- Seals and quietens the seam between a drone's electronics cover and the band below it.
- Both follow a six-sided plan, 212 mm wide and 300 mm from nose to nose, whose end edges slope at 20°; its corners are then rounded to a radius of 10 mm.
- Measured inward from that outline, the band's flat ledge runs from 2 to 10 mm and the cover's rim from 0 to 6 mm.
- When the cover is screwed down on its posts, 2 mm remains between the two faces.
- The posts stand inside, at (±90, ±45) mm from the centre, and must stay clear.
- It meets drizzle from above and steady vibration. The space is open below, so it holds no pressure.
- The cover comes off for service, and the seal should stay on the band.
- Ten a year.

There is no pressure to hold, only drips and rattle, so a soft foam is enough. It also forgives the unevenness of two large covers, where a firm rubber would push them apart.

I cut it from 3 mm foam sheet as one closed ring. The 2 mm gap squeezes it by 1 mm, a third of its thickness, so it stays in touch where the seam is a little wide.

The ring is 5 mm wide and starts 2.5 mm inside the outline. It lies wholly on the band's ledge, which gives it a full face for adhesive. The cover's rim presses on the outer 3.5 mm. Its outer edge stays 0.5 mm inside the band's, so no foam stands out to catch. From the side it shows as a thin line in the 2 mm seam.

A single ring has no joints at the corners, where water would find a way in. Its inner edge passes well outside the posts.

CAD program (CadQuery, mm):

```python
"""Housing gasket. Keeps drips and rattle out of the seam; the hub is open below, for cooling."""

from math import cos, radians, tan
import cadquery as cq

HUB_W, HUB_R = 212, 10
HUB_L, NOSE_ANGLE = 300, 20  # from nose to nose
GASKET_T = 3
GASKET_INSET = 2.5
GASKET_W = 5


def hub_outline(inset):
    """The hub's six-sided plan, with a nose at each end."""
    half, nose = HUB_W / 2 - inset, HUB_L / 2 - inset / cos(radians(NOSE_ANGLE))
    corner = nose - half * tan(radians(NOSE_ANGLE))
    points = [
        (0, -nose),
        (half, -corner),
        (half, corner),
        (0, nose),
        (-half, corner),
        (-half, -corner),
        (0, -nose),
    ]
    return cq.Sketch().polygon(points).vertices().fillet(max(HUB_R - inset, 2)).reset()


opening = cq.Workplane("XY").placeSketch(hub_outline(GASKET_INSET + GASKET_W)).extrude(GASKET_T)
gasket = cq.Workplane("XY").placeSketch(hub_outline(GASKET_INSET)).extrude(GASKET_T).cut(opening)

result = gasket
```
